Design the filter cage of a pool robot: at least 4 litres, lifted out upward by its separate top. x runs back from the front axle, z up from the pool floor.

- It sits on a suction duct, opening 20 x 196 mm, x 26 to 46, rim at z 66.
- It passes a deck at z 190, open from x 18 to 195 and 250 mm wide, with notches 25 mm long at x 112, out to 132 from the middle.
- Guides at x 112 leave 2.3 mm slots, beyond 123 from the middle, up to z 84.
- Behind stand motor edges at (x, z) = (142, 130), (146, 133) and (156, 142), and screw heads that reach forward to (140, 127). The floor below reaches z 38.
- The top rests at z 200. Its three tabs, at x 112 on both sides and mid-rear, have eyes 11 mm wide from z 178 to 182.
- A rubber inlet flap, 1.5 mm thick, has seven 4.2 mm holes at x 55, 30 apart.

It needs 100 micron polyester mesh, passes 14 m³/h, and weighs up to 50 N full. No glue.

PP is light, tough and easily rinsed. The cage is moulded over cut mesh panels that lie on the core, so there is no glue and no gap for sand. Its walls are 2.2 mm.

The floor is stepped. The front part rests on the duct; behind it a sump from x 62 to 135 goes down to z 42, so dirt settles 24 mm below the inlet. The back wall is upright to z 132 and then slopes rearward, over 5 mm clear of the motor edges and 4 mm clear of the screw heads. Inside, a side view of about 188 cm² and a width of 24 cm give some 4.5 litres.

Front, sides, back, slope and the sump's floor have windows with bars between them, about 770 cm² open. At 14 m³/h water crosses them at only 0.05 m/s.

The front and sides lean outward by 0.018 and the back by 0.011, which frees the cage from the mould's core and the tub alike. The windows, rails and barbs of these upright walls need slides in the mould. A 2.2 mm rail on each side finds the guides. Three barbs, 10 mm wide and 2 high, catch the top's eyes. Seven studs are melted down over the flap.

The model, in CadQuery:

```python
"""Canister. Filter cage. Its stepped floor sits on the suction duct, and the dirt settles in the sump behind the step."""

import math
import cadquery as cq

DRAFT = 0.01  # ribs, bosses and bores, as a slope
LEAN = 0.018  # outer walls, as a slope
THROAT_X, THROAT_W, THROAT_L, THROAT_Z = 26, 196, 20, 66
FLAP_T = 1.5
STUD_D = 4
STAKE_D = 8
STAKE_H = 1.5
FRAME = 2.2
MESH_LAP = 4.5
CANISTER_X, CANISTER_Y, CANISTER_CORNER, CANISTER_FLOOR, CANISTER_RIM = 21, 122, 22, 42, 200
SUMP_X, SUMP_REAR, KNEE, SHOULDER = 62, 135, (136, 132), (192, 180)
INLET_PEG_X = 55
INLET_PEG_Y = range(-90, 91, 30)
RAIL_W = 2.2
RAIL_Y = 127
TAB_X = 112
BARB_Z = 178
BARB_OUT = 1.6
ACROSS = cq.Plane.named("XZ")  # sketches in (x, z), heights outward on the left side
ALONG = cq.Plane.named("YZ")  # sketches in (y, z), heights along x
LEVEL = cq.Plane.named("XY")
SIDES = (-1, 1)


def outline(plane, points, height=0):
    """A closed outline through (u, v), or (u, v, radius) where the corner is round."""
    path = cq.Workplane(plane).workplane(offset=height)
    for k, point in enumerate(points):
        here = cq.Vector(*point[:2])
        back, on = [(cq.Vector(*p[:2]) - here).normalized() for p in (points[k - 1], points[(k + 1) % len(points)])]
        radius, half = point[2] if len(point) > 2 else 0, back.getAngle(on) / 2
        run = radius / math.tan(half)
        start = here + back * run
        path = path.lineTo(start.x, start.y) if k else path.moveTo(start.x, start.y)
        if radius:
            middle = here + (back + on).normalized() * (radius / math.sin(half) - radius)
            path = path.threePointArc(middle, here + on * run)
    return path.close()


def grown(points, by):
    """The same outline with every side moved outward."""
    if not by:
        return points
    way = math.copysign(1, sum(a[0] * b[1] - a[1] * b[0] for a, b in zip(points, points[1:] + points[:1])))
    moved = []
    for k, point in enumerate(points):
        here = cq.Vector(*point[:2])
        into = (here - cq.Vector(*points[k - 1][:2])).normalized()
        out = (cq.Vector(*points[(k + 1) % len(points)][:2]) - here).normalized()
        there = here + cq.Vector(into.y + out.y, -into.x - out.x) * (way * by / (1 + into.dot(out)))
        radius = [max(point[2] + by * math.copysign(1, way * into.cross(out).z), 0.3)] if len(point) > 2 and point[2] else []
        moved.append((there.x, there.y, *radius))
    return moved


def both_sides(half):
    """A whole plan from its half at +y."""
    return half + [(p[0], -p[1], *p[2:]) for p in half[::-1]]


def oblong(u0, u1, v0, v1, radius=0):
    return [(u0, v0, radius), (u1, v0, radius), (u1, v1, radius), (u0, v1, radius)]


def centred(u, v, radius=0, at=(0, 0)):
    return oblong(at[0] - u / 2, at[0] + u / 2, at[1] - v / 2, at[1] + v / 2, radius)


def prism(plane, points, start, end, draft=0):
    """An outline drawn from one height to another; it narrows on the way by the slope of its draft."""
    first = outline(plane, points, start)
    if draft:
        last = outline(plane, grown(points, -draft * abs(end - start)), end)
        return cq.Workplane(obj=cq.Solid.makeLoft([first.val(), last.val()], True))
    return first.extrude(end - start)


def canister_plan(by, rear):
    """The canister's outline at its floor's height, drawn out to a rear face."""
    x, y = CANISTER_X, CANISTER_Y
    return grown(both_sides([(x, y - CANISTER_CORNER, 3), (x + CANISTER_CORNER, y, 3), (rear, y)]), by)


CANISTER_FLARE = LEAN * (CANISTER_RIM - CANISTER_FLOOR)
RIM_SIDE, RIM_REAR = CANISTER_Y + CANISTER_FLARE, SHOULDER[0] + 0.3
CANISTER_SIDE = [(5, THROAT_Z), (SUMP_X, THROAT_Z), (SUMP_X + 3, CANISTER_FLOOR), (SUMP_REAR, CANISTER_FLOOR), KNEE, SHOULDER, (RIM_REAR, CANISTER_RIM), (5, CANISTER_RIM)]


def inner_face(a, b):
    """The inside of the canister's wall between two points of its side view: u runs from the middle toward b, v across."""
    along = cq.Vector(b[0] - a[0], 0, b[1] - a[1]).normalized()
    inward = cq.Vector(-along.z, 0, along.x)
    return cq.Plane(cq.Vector((a[0] + b[0]) / 2, 0, (a[1] + b[1]) / 2) + inward * FRAME, along, inward)


FRONT_FACE = inner_face((CANISTER_X - CANISTER_FLARE, CANISTER_RIM), (CANISTER_X - LEAN * (THROAT_Z + 8 - CANISTER_FLOOR), THROAT_Z + 8))
FLOOR_FACE, BACK_FACE, SLOPE_FACE = [inner_face(*CANISTER_SIDE[k:k + 2]) for k in (2, 3, 4)]
FLANK_FACE = cq.Plane((0, CANISTER_Y - FRAME - LEAN * CANISTER_FLOOR, 0), (1, 0, 0), (0, -1, LEAN))
FRONT_MESH = (118, 192)
FLOOR_MESH = (62, 230)
BACK_MESH = (82, 230)
SLOPE_MESH = (66, 232)
FLANK_MESH = [(46.5, 71), (66, 71), (69, 46.5), (131, 46.5), (132, 134.5), (187, 182), (187, 195), (46.5, 195)]


def canister_body(wall=0):
    side = CANISTER_SIDE[:-2] + [(SHOULDER[0] + 0.6, CANISTER_RIM + 20), (5, CANISTER_RIM + 20)] if wall else CANISTER_SIDE
    plan = prism(LEVEL, canister_plan(-wall, 210), CANISTER_FLOOR, CANISTER_RIM + 10, -LEAN)
    return prism(ACROSS, grown(side, -wall), -140, 140).intersect(plan)


def panes(face, size, count):
    """Windows side by side behind one panel of mesh."""
    step = (size[1] - 2 * MESH_LAP + 5) / count
    return [prism(face, centred(size[0] - 2 * MESH_LAP, step - 5, 3, (0, (k - (count - 1) / 2) * step)), 0.2, -FRAME - 0.2, -0.04) for k in range(count)]


def slope_panes():
    half, x = (SLOPE_MESH[0] / 2 - MESH_LAP) * SLOPE_FACE.xDir.x, SLOPE_FACE.origin.x
    return [prism(LEVEL, oblong(x - half, x + half, y - 26, y + 26, 3), KNEE[1], SHOULDER[1] + 4) for y in (-86, -29, 29, 86)]


FLAP_Z = THROAT_Z + FRAME
INLET_STUDS = [(INLET_PEG_X, y) for y in INLET_PEG_Y]


def at_tabs(section, width):
    """A section (out from the rim, z) at each tab: one on either side, and one in the middle of the rear edge. Posts under the robot's shut lid hold the front edge down."""
    side, rear = [[(rim + out, z) for out, z in section] for rim in (RIM_SIDE, RIM_REAR)]
    return (
        prism(ALONG, side, TAB_X - width / 2, TAB_X + width / 2)
        .mirror("XZ", union=True)
        .union(prism(ACROSS, rear, -width / 2, width / 2))
    )


edge = [(0.4, CANISTER_FLOOR + 6), (RAIL_W / 2, CANISTER_FLOOR + 11), (RAIL_W / 2, BARB_Z - 11)]
rail = prism(ACROSS, [(TAB_X + way * x, z) for way in SIDES for x, z in edge[::way]], CANISTER_Y - 1, RAIL_Y, DRAFT)
canister = canister_body().union(rail.mirror("XZ", union=True)).cut(canister_body(FRAME))

flank_pane = prism(FLANK_FACE, grown(FLANK_MESH, -MESH_LAP), 0.2, -FRAME - 0.2, -0.04).cut(
    prism(FLANK_FACE, centred(11, 180, 0, (TAB_X, 120)), 1, -4, 0.04)
)
for pane in [
    *panes(FRONT_FACE, FRONT_MESH, 3),
    *panes(FLOOR_FACE, FLOOR_MESH, 4),
    *panes(BACK_FACE, BACK_MESH, 4),
    *slope_panes(),
    flank_pane,
    flank_pane.mirror("XZ"),
]:
    canister = canister.cut(pane)

canister = canister.cut(prism(LEVEL, centred(THROAT_L, THROAT_W, 4, (THROAT_X + THROAT_L / 2, 0)), THROAT_Z - 1, THROAT_Z + 4, LEAN))

# Studs that a rubber flap is laid on
stud = cq.Solid.makeCone(STUD_D / 2, STUD_D / 2 - DRAFT * FLAP_T, FLAP_T)
studs = (
    cq.Workplane("XY", origin=(0, 0, FLAP_Z))
    .pushPoints(INLET_STUDS)
    .eachpoint(lambda at: stud.moved(at), True)
)
# The studs' ends, melted down over the flap
stake_heads = (
    cq.Workplane("XY", origin=(0, 0, FLAP_Z + FLAP_T))
    .pushPoints(INLET_STUDS)
    .circle(STAKE_D / 2)
    .extrude(STAKE_H)
)
canister = canister.union(studs).union(stake_heads)

barbs = at_tabs([(-3, BARB_Z), (BARB_OUT, BARB_Z), (BARB_OUT, BARB_Z + 0.6), (-1, BARB_Z + 5.4)], 10)
canister = canister.union(barbs.cut(canister_body(FRAME / 2)))

result = canister
```
